The right hand of a heated, sweating test manikin has to look to a sleeve or glove like that of an adult, about 180 mm from wrist to fingertip. It is glued to the end of the forearm's bar, 12 × 24 mm, which reaches 30 mm past the wrist seam. There the forearm's skin is an oval 42 × 60 mm, set 6 mm off the bar's middle across the thin way. A heater lead and a 3 mm water tube arrive beside the bar. Heating and sensing wires are laid over the whole outside afterwards and buried in 0.6 mm of epoxy, and they end on one terminal 5 mm across. Twelve a year.

A hand has no flat face to machine from and twelve a year pay for no mould, so it is sintered from PA12 powder. It is printed solid: no loose powder has to come out, and nylon behind the wires keeps their heat at the skin.

The socket is 12.3 × 24.3 mm and 30 mm deep, which leaves 0.15 mm of glue on each side of the bar. Beside it, a 9 mm way takes lead and tube. From there a 3.4 mm hole leads the water out to the skin, and a 5.3 mm hole seats the terminal.

The palm begins with the forearm's own oval, 0.4 mm from the seam, so the skin runs on smoothly. The fingers curl slightly towards the palm. They spread to more than 12 mm apart at the tips, which gives room to lay wire round each one, and their ends are domed so that cloth slides over them.

The model, in build123d:

```python
"""Right hand."""

import cmath
import functools
import math
from bisect import bisect
from collections import namedtuple
from itertools import accumulate
from build123d import *

LEFT = 1
Z = Vector(0, 0, 1)
PITCH = {3: 0.5, 4: 0.7, 5: 0.8, 6: 1, 8: 1.25, 10: 1.5, 12: 1.75, 16: 1.5, 20: 1.5}  # M16 and M20 are fine
BOND = 0.15
CROWN_Z = 868
UPPER_ARM = 290
FOREARM = 240
THIGH = 410
SOLE = 70
ARM_X, LEG_X = 218, 90  # middle planes of the bones
ARMHOLE_X, CROTCH_X, JOINT_GAP = 170, 34, 3
HIP_RANGE = (-30, 90)
POST_D = 25
BEAM_X = 158
PELVIS_X = 28
CHEST_SEAM = 250
YOKE_Y = 6
ARM_BOARD = -146
LEG_BOARD = -250
Pivot = namedtuple("Pivot", "name d thread root bore collar flats bush hub flange screws seat bone_x bone_t bone_w")
SHOULDER = Pivot("Shoulder", 20, 16, 20, 10, 30, 27, 25, 34, 58, (14, 19), BEAM_X, ARM_X, 16, 44)
HIP = Pivot("Hip", 25, 20, 15, 12, 36, 32, 30, 40, 66, (16, 21), PELVIS_X, LEG_X, 20, 50)
Hinge = namedtuple("Hinge", "name pin shank thread tongue cheek washer bolts spring")
SMALL = Hinge("Small", 10, 25, 8, 12, 5, 28, (42, 66), (8.2, 16, 0.9, 1))
LARGE = Hinge("Large", 12, 30, 10, 16, 6, 30, (56, 80), (10.2, 20, 1.1, 1.2))
HINGE_R = 22
FRICTION_T = 2
WRIST_BONE_W = 24
WRIST_SPIGOT = 30
WRIST_ANCHOR, ANKLE_ANCHOR = complex(WRIST_BONE_W / 2, -230), complex(HINGE_R, -340)
WALL = 4
SEAM = 0.4
WAY_D = 14
PIN_PORT = 24
WIRE_PITCH = 2.5
TERMINAL_D = 5
HEAD_ROWS = [(566, -57, 57, -62, 54, 2), (598, -57, 57, -65, 52, 2), (614, -58, 58, -80, 52, 2),
             (626, -60, 60, -108, 52, 2), (643, -64, 64, -119, 53, 2.05), (672, -70, 70, -124, 58, 2.15),
             (710, -78, 78, -126, 75, 2.25), (750, -82, 82, -124, 86, 2.25), (CROWN_Z, -81, 81, -117, 87, 2.15)]
HEAD_DOME = 88
FACE_Y = -62
FACE_Z = 608
FACE = {"nose ridge": (0, 712, 11, 38, 11, 17), "nose tip": (0, 709, 12, 11, 9, 6), "nostril": (15, 706, 9, 10, 7, 8),
        "brow": (30, 779, 26, 14, 9, 3), "eye socket": (33, 757, 19, 13, 14, -7), "cheekbone": (52, 724, 20, 16, 24, 2),
        "upper lip": (0, 680, 23, 10, 5, 6), "mouth": (0, 674, 28, 3, 3, -2), "lower lip": (0, 667, 20, 4, 6, 5),
        "chin": (0, 641, 24, 11, 12, 6)}
EYES = [(-32, -111, 757), (32, -111, 757)]
CHEEK = (-38, -115, 716)
FITTING_SEAT = 24
TORSO_ROWS = [(-86, -150, 150, -74, 88, 2.3), (0, -160, 160, -92, 112, 2.4), (60, -150, 150, -102, 108, 2.4),
              (120, -134, 134, -106, 94, 2.4), (200, -141, 141, -114, 98, 2.5), (300, -155, 155, -124, 108, 2.6),
              (390, -162, 162, -122, 112, 2.9), (455, -173, 173, -102, 106, 2.8), (503, -177, 177, -80, 92, 2.5),
              (530, -158, 158, -72, 79, 2.2), (557, -104, 104, -70, 68, 2), (580, -64, 64, -69, 61, 2)]
CROTCH_DOME = 52
SHOULDER_R, ELBOW_R, HIP_R, KNEE_R, ANKLE_R, GROIN_R = 46, 35, 83, 50, 28, 122
UPPER_ARM_ROWS = [(-272, -41, 41, -43, 43, 2.1), (-220, -42, 42, -45, 45, 2.1), (-140, -40, 41, -50, 49, 2.2),
                  (-70, -44, 39, -51, 51, 2.3), (SHOULDER_R, -84, 33, -48, 48, 2.4)]
FOREARM_ROWS = [(-FOREARM, -15, 27, -30, 30, 2.3), (-190, -19, 29, -31, 31, 2.2), (-120, -32, 37, -39, 39, 2.1),
                (-60, -37, 39, -42, 41, 2.1), (ELBOW_R, -ELBOW_R, ELBOW_R, -ELBOW_R, ELBOW_R, 2)]
THIGH_ROWS = [(-392, -56, 56, -59, 59, 2.1), (-330, -60, 60, -65, 63, 2.1), (-220, -72, 72, -79, 77, 2.1),
              (-120, -78, 78, -84, 84, 2.2), (HIP_R, -100, 80, -HIP_R, HIP_R, 2.3)]
CALF_ROWS = [(-366, -35, 35, -40, 40, 2.1), (-310, -34, 34, -38, 40, 2.1), (-220, -46, 46, -44, 56, 2.1),
             (-130, -56, 56, -49, 66, 2.1), (-60, -52, 52, -49, 55, 2.1), (KNEE_R, -KNEE_R, KNEE_R, -KNEE_R, KNEE_R, 2)]
THIGH_SEAM, CALF_SEAM = -161, -160
HAND_PORE = ((12, -2, -24), (26, -2, -52))
FOOT_WELL_Y = -30
HATCHES = {"upper arm": (31, ARM_BOARD), "thigh": (48, LEG_BOARD)}
HATCH_L = 154
FOOT_ROWS = [(-62, -31, 31, -SOLE, 2, 2.5), (5, -35, 35, -SOLE, 16, 2.6), (45, -36, 43, -SOLE, 0, 2.6),
             (90, -34, 56, -SOLE, -19, 2.7), (135, -30, 66, -SOLE, -33, 2.9), (200, -24, 64, -SOLE, -42, 2.9)]
HEEL_DOME, TOE_DOME, PALM_DOME, FINGER_DOME, THUMB_DOME = 30, 30, 18, 10, 11
PALM_ROWS = [(-106, 0, 23, -44, 44, 2.8), (-52, -11, 27, -43, 41, 2.5), (-22, -15, 27, -35, 34, 2.3), (-SEAM, *FOREARM_ROWS[0][1:])]
FINGERS = [(11, -28, -66, 3, -50, -168, 10, 8.5), (12, -9, -68, 2, -20, -178, 9, 8.5),
           (12, 10, -70, 2, 10, -172, 9, 8.5), (11, 29, -62, 4, 43, -154, 9, 7.5)]
THUMB_ROWS = [(-114, -35, -16, -58, -39, 2), (-84, -35, -13, -58, -36, 2), (-60, -32, -6, -55, -27, 2),
              (-38, -25, 9, -46, -8, 2), (-8, -9, 13, -24, -2, 2)]


def turn(degrees):
    return cmath.rect(1, math.radians(degrees))


UP = (Align.CENTER, Align.CENTER, Align.MIN)
Bore = namedtuple("Bore", "at along d depth kind", defaults=["drill"])  # kind: drill, blind, flat, ream, tap, blind tap or core tap
RUN_OUT = 3  # pitches that a blind hole is drilled past its thread


def facing(point, normal, x_dir=None):
    return Location(Plane(origin=point, x_dir=x_dir, z_dir=normal))


def peg(start, along, d, length, mode=Mode.ADD):
    with Locations(facing(start, along)):
        Cylinder(d / 2, length, align=UP, mode=mode)


def block(xs, ys, zs, mode=Mode.ADD):
    with Locations(tuple(sum(pair) / 2 for pair in (xs, ys, zs))):
        Box(*(abs(b - a) for a, b in (xs, ys, zs)), mode=mode)


def about(size, middle=0):
    return middle - size / 2, middle + size / 2


def drill(bores):
    """Cuts the holes of a table; a blind thread is drilled on at its core size."""
    cutters = [Solid.make_cylinder(b.d / 2, b.depth, Plane(b.at, z_dir=b.along)) for b in bores]
    cutters += [Solid.make_cylinder((b.d - PITCH[b.d]) / 2, b.depth + RUN_OUT * PITCH[b.d], Plane(b.at, z_dir=b.along))
                for b in bores if b.kind == "blind tap"]
    cutters += [Solid.make_cone(b.d / 2, 0.1, 0.3 * b.d, Plane(Vector(b.at) + b.along * b.depth, z_dir=b.along))
                for b in bores if b.kind == "blind"]
    if cutters:
        add(cutters, mode=Mode.SUBTRACT)


def domed(row, depth):
    """Rows that close an end over depth, from its tip inward."""
    z, x0, x1, y0, y1, n = row
    x, y = (x0 + x1) / 2, (y0 + y1) / 2
    return [(z + depth * (1 - math.sqrt(1 - f * f)), x + (x0 - x) * f, x + (x1 - x) * f, y + (y0 - y) * f, y + (y1 - y) * f, n)
            for f in (0.12, 0.25, 0.4, 0.55, 0.7, 0.8, 0.9, 0.96, 1)]


def with_domes(rows, bottom, top, wall=0):
    return [*(domed(rows[0], bottom - wall) if bottom else rows[:1]), *rows[1:-1], *(domed(rows[-1], wall - top)[::-1] if top else rows[-1:])]


def row_steps(rows):
    return [math.hypot(b[0] - a[0], max(abs(v - u) for u, v in zip(a[1:5], b[1:5]))) for a, b in zip(rows, rows[1:])]


def evened(rows, count):
    """Rows at even steps, on curves through the given ones that never overshoot them."""
    steps = row_steps(rows)
    rates = [[(v - u) / h for u, v in zip(a, b)] for a, b, h in zip(rows, rows[1:], steps)]
    slopes = [rates[0], *([2 * p * q / (p + q) if p * q > 0 else 0 for p, q in zip(a, b)] for a, b in zip(rates, rates[1:])), rates[-1]]
    out = []
    for i in range(count):
        s, k = i * sum(steps) / (count - 1), 0
        while k < len(steps) - 1 and s > steps[k]:
            s, k = s - steps[k], k + 1
        t, h = s / steps[k], steps[k]
        out.append([(1 + 2 * t) * (1 - t) ** 2 * a + t * (1 - t) ** 2 * h * p + t * t * (3 - 2 * t) * b + t * t * (t - 1) * h * q
                    for a, b, p, q in zip(rows[k], rows[k + 1], slopes[k], slopes[k + 1])])
    return out


def ring(row, around, crowd):
    """Points round one row, starting one step past the back; crowd draws them together at the front."""
    z, x0, x1, y0, y1, n = row
    full = lambda v: math.copysign(abs(v) ** (2 / n), v) / 2
    turns = [k * math.pi / 120 for k in range(241)]
    fine = [((x0 + x1) / 2 - (x1 - x0) * full(math.sin(t)), (y0 + y1) / 2 + (y1 - y0) * full(math.cos(t))) for t in turns]
    run = [0, *accumulate(math.dist(a, b) for a, b in zip(fine, fine[1:]))]
    points = []
    for k in range(around):
        s = run[-1] * (k / around + crowd * math.sin(math.tau * k / around) / math.tau)
        i = bisect(run, s) - 1
        f = (s - run[i]) / (run[i + 1] - run[i])
        points.append(Vector(*(a + (b - a) * f for a, b in zip(fine[i], fine[i + 1])), z))
    return points[1:] + points[:1]


def skin(rows, wall=0, bottom=0, top=0, shape=None, count=20, around=16, crowd=0):
    """A smooth solid along z through rows; with wall, the room inside it, which runs past an open end.

    bottom and top close that end with a dome of that depth; shape(point, row) moves each point.
    """
    if wall:
        near = [(rows[max(k - 1, 0)], rows[min(k + 1, len(rows) - 1)]) for k in range(len(rows))]
        rows = [(r[0], *(r[i] + wall * math.hypot(1, (b[i] - a[i]) / (b[0] - a[0])) * (1 if i % 2 else -1) for i in range(1, 5)), r[5])
                for r, (a, b) in zip(rows, near)]
        rows[0] = (rows[0][0] + (wall if bottom else -0.5), *rows[0][1:])
        rows[-1] = (rows[-1][0] - (wall if top else -0.5), *rows[-1][1:])
    wires = []
    for row in evened(with_domes(rows, bottom, top, wall), count):
        points = [shape(p, row) if shape else p for p in ring(row, around, crowd)]
        wires.append(Wire([Edge.make_spline(points, periodic=True, parameters=list(range(around + 1)))]))
    return Solid.make_loft(wires)


def facial(p, row):
    """Raises the features of the face out of the front of the head."""
    rise = sum(high * math.exp(-((p.X - at) / wide) ** 2 - ((p.Z - z) / (up if p.Z > z else down)) ** 2)
               for x, z, wide, up, down, high in FACE.values() for at in {x, -x})
    return p - Vector(0, rise * (p.Y < (row[3] + row[4]) / 2), 0)


def finger_rows(x0, y0, z0, x1, y1, z1, root, tip):
    """A tapering finger that curls toward the palm."""
    at = lambda t: (x0 + (x1 - x0) * t * t, y0 + (y1 - y0) * t, z0 + (z1 - z0) * t, root + (tip - root) * t)
    return [(z, x - r, x + r, y - r, y + r, 2) for x, y, z, r in map(at, (1, 0.7, 0.35, 0))]


AROUND = 120
FORMS = {"head": (HEAD_ROWS, 0, HEAD_DOME), "torso": (TORSO_ROWS, CROTCH_DOME, 0), "upper arm": (UPPER_ARM_ROWS, 0, SHOULDER_R),
         "forearm": (FOREARM_ROWS, 0, ELBOW_R), "thigh": (THIGH_ROWS, 0, HIP_R), "calf": (CALF_ROWS, 0, KNEE_R),
         "foot": (FOOT_ROWS, HEEL_DOME, TOE_DOME), "hand": (PALM_ROWS, PALM_DOME, 0), "hand, thumb": (THUMB_ROWS, THUMB_DOME, 0),
         **{f"hand, finger {k}": (finger_rows(*finger), FINGER_DOME, 0) for k, finger in enumerate(FINGERS, 1)}}
INNER_FACE = {"upper arm": ARMHOLE_X + JOINT_GAP - ARM_X, "thigh": CROTCH_X + JOINT_GAP - LEG_X}


def crook_rim(length, ball, fold):
    """Where a rim is cut back on the side to which the joint folds: 1 behind a knee, -1 ahead of an elbow."""
    return (-4 * fold, 12 - length), (2 * ball * fold, 2.1 * ball + 12 - length)


def in_crook(p, *joint):
    (y0, z0), (y1, z1) = crook_rim(*joint)
    return p.Z < z0 + (p.Y - y0) * (z1 - z0) / (y1 - y0)


def fork_width(hinge):
    return hinge.tongue + 2 * (FRICTION_T + hinge.cheek)


def in_fork(p, hinge, bone_w, fold):
    in_slot = abs(p.X) < fork_width(hinge) / 2 + JOINT_GAP and min(fold * p.Y, p.Z) > -bone_w / 2 - JOINT_GAP
    return in_slot or math.hypot(p.Y, p.Z) < PIN_PORT / 2


def at_anchor(p, anchor):
    return p.Y > 0 and abs(p.X) < PIN_PORT / 2 and abs(p.Z - anchor.imag) < PIN_PORT


@functools.cache
def sections(form):
    return evened(with_domes(*FORMS[form]), 60)


def within(form, p):
    rows = sections(form)
    _, x0, x1, y0, y1, n = rows[bisect(rows, p.Z, key=lambda row: row[0]) - 1]
    return rows[0][0] < p.Z < rows[-1][0] and abs((2 * p.X - x0 - x1) / (x1 - x0)) ** n + abs((2 * p.Y - y0 - y1) / (y1 - y0)) ** n < 0.96


def on_hand(p):
    return not any(within(form, p) for form in FORMS if form.startswith("hand"))


def on_skull(p):
    return p.X > 0 and not on_face(p) and p.Z > TORSO_ROWS[-1][0] and math.hypot(p.X, p.Y) > POST_D


def on_hatch(name, p):
    return p.X > HATCHES[name][0] and abs(p.Z - HATCHES[name][1]) < HATCH_L / 2


def on_face(p):
    return p.Y < FACE_Y and p.Z > FACE_Z


def on_fitting(p):
    return any(math.hypot(p.X - abs(x), p.Z - z) < FITTING_SEAT / 2 for x, _, z in (*EYES, CHEEK))


def on_torso(p):
    r, along = HIP_R + 3 * JOINT_GAP, complex(p.Y, p.Z) / turn(-HIP_RANGE[0])
    in_hip = abs(along) < r or (p.Y < 0 and p.Z < r) or (along.real < r and along.imag < 0)
    return 0 < p.X < (CROTCH_X if in_hip else ARMHOLE_X - JOINT_GAP)


def on_upper_arm(p):
    return p.X > INNER_FACE["upper arm"] and not on_hatch("upper arm", p) and not in_crook(p, UPPER_ARM, ELBOW_R, -1)


def on_thigh(p):
    in_groin = p.X < INNER_FACE["thigh"] - max(math.hypot(p.Y, p.Z) - GROIN_R, 0)
    return not (in_groin or on_hatch("thigh", p) or in_crook(p, THIGH, KNEE_R, 1))


Zone = namedtuple("Zone", "shell form inlet covers link", defaults=[0])
ZONES = {
    "trunk": {"face": Zone("Face shell", "head", (25, -76, 636), lambda p: p.X > 0 and on_face(p) and not on_fitting(p)),
              "head and neck": Zone("Skull", "head", (30, 40, 700), on_skull),
              "chest": Zone("Chest shell", "torso", (125, -55, 395), lambda p: on_torso(p) and p.Y < YOKE_Y and p.Z > CHEST_SEAM),
              "back": Zone("Back cover", "torso", (130, 50, 375), lambda p: on_torso(p) and p.Y > YOKE_Y and p.Z > CHEST_SEAM),
              "abdomen": Zone("Abdomen shell", "torso", (112, -40, 200), lambda p: on_torso(p) and p.Y < 0 and p.Z < CHEST_SEAM),
              "loins and seat": Zone("Lumbar cover", "torso", (115, 30, 225), lambda p: on_torso(p) and p.Y > 0 and p.Z < CHEST_SEAM)},
    "arm": {"hand": Zone("hand", "hand", (13, 2, -20), on_hand, 2),
            "forearm": Zone("forearm shell", "forearm", (22, 0, -140),
                            lambda p: not (in_fork(p, SMALL, SHOULDER.bone_w, -1) or at_anchor(p, WRIST_ANCHOR)), 1),
            "upper arm": Zone("upper arm shell", "upper arm", (12, 35, -165), lambda p: on_upper_arm(p) and p.Z < ARM_BOARD),
            "arm hatch": Zone("upper arm hatch", "upper arm", (31, 0, -135), lambda p: on_hatch("upper arm", p)),
            "shoulder": Zone("upper arm shell", "upper arm", (12, 37, -125), lambda p: on_upper_arm(p) and p.Z > ARM_BOARD)},
    "leg": {"foot": Zone("foot", "foot", (-2, FOOT_WELL_Y, -32),
                         lambda p: p.length > ANKLE_R + 2 * JOINT_GAP and math.hypot(p.Y, p.Z) > PIN_PORT / 2, 2),
            "calf": Zone("lower calf shell", "calf", (28, 0, -215), lambda p: p.Z < CALF_SEAM and not at_anchor(p, ANKLE_ANCHOR), 1),
            "knee": Zone("upper calf shell", "calf", (34, 0, -125), lambda p: p.Z > CALF_SEAM and not in_fork(p, LARGE, HIP.bone_w, 1), 1),
            "thigh hatch": Zone("thigh hatch", "thigh", (52, 0, -245), lambda p: on_hatch("thigh", p)),
            "thigh": Zone("lower thigh shell", "thigh", (20, 58, -232), lambda p: on_thigh(p) and p.Z < THIGH_SEAM),
            "hip": Zone("upper thigh shell", "thigh", (50, -10, -120), lambda p: on_thigh(p) and p.Z > THIGH_SEAM)}}


@functools.cache
def courses(form, pitch):
    """Rings of points on a skin, about pitch apart."""
    rows = with_domes(*FORMS[form])
    shape = {"head": facial, "foot": lambda p, row: Vector(p.X, -p.Z, p.Y)}.get(form, lambda p, row: p)
    rows = evened(rows, 2 * round(sum(row_steps(rows)) / pitch) + 1)[1::2]
    return [[shape(p, row) for p in ring(row, AROUND, 0)] for row in rows]


@functools.cache
def outlet(zone):
    """The point of a zone's skin that lies nearest to its inlet."""
    spots = sorted((p for course in courses(zone.form, 4 * WIRE_PITCH) for p in course), key=lambda p: math.dist(p, zone.inlet))
    return next(filter(zone.covers, spots))


def lead_holes(form, sides=(LEFT,)):
    holes = [(Vector(zone.inlet), outlet(zone) - zone.inlet) for zones in ZONES.values() for zone in zones.values() if zone.form == form]
    return [Bore((s * p.X, p.Y, p.Z), Vector(s * way.X, way.Y, way.Z), TERMINAL_D + 2 * BOND, way.length + WALL) for p, way in holes for s in sides]


def way_x(bone_t):
    """Where the harness runs, beside a bone of this thickness."""
    return bone_t / 2 + WAY_D / 2 - 1


@functools.cache
def make_left_hand():
    with BuildPart() as piece:
        add(skin(PALM_ROWS, bottom=PALM_DOME, count=16))
        for finger in FINGERS:
            add(skin(finger_rows(*finger), bottom=FINGER_DOME, count=24, around=8))
        add(skin(THUMB_ROWS, bottom=THUMB_DOME, count=22, around=8))
        block(about(SMALL.tongue + 2 * BOND), about(WRIST_BONE_W + 2 * BOND), (-WRIST_SPIGOT, 0), Mode.SUBTRACT)
        peg((way_x(SMALL.tongue), 0, 0), -Z, 9, WRIST_SPIGOT, Mode.SUBTRACT)
        peg(HAND_PORE[0], Vector(HAND_PORE[1]) - HAND_PORE[0], 3.4, 60, Mode.SUBTRACT)
        drill(lead_holes("hand"))
    return piece.part


left = make_left_hand()

with BuildPart() as piece:
    add(left)
    mirror(about=Plane.YZ, mode=Mode.REPLACE)

result = piece.part
```
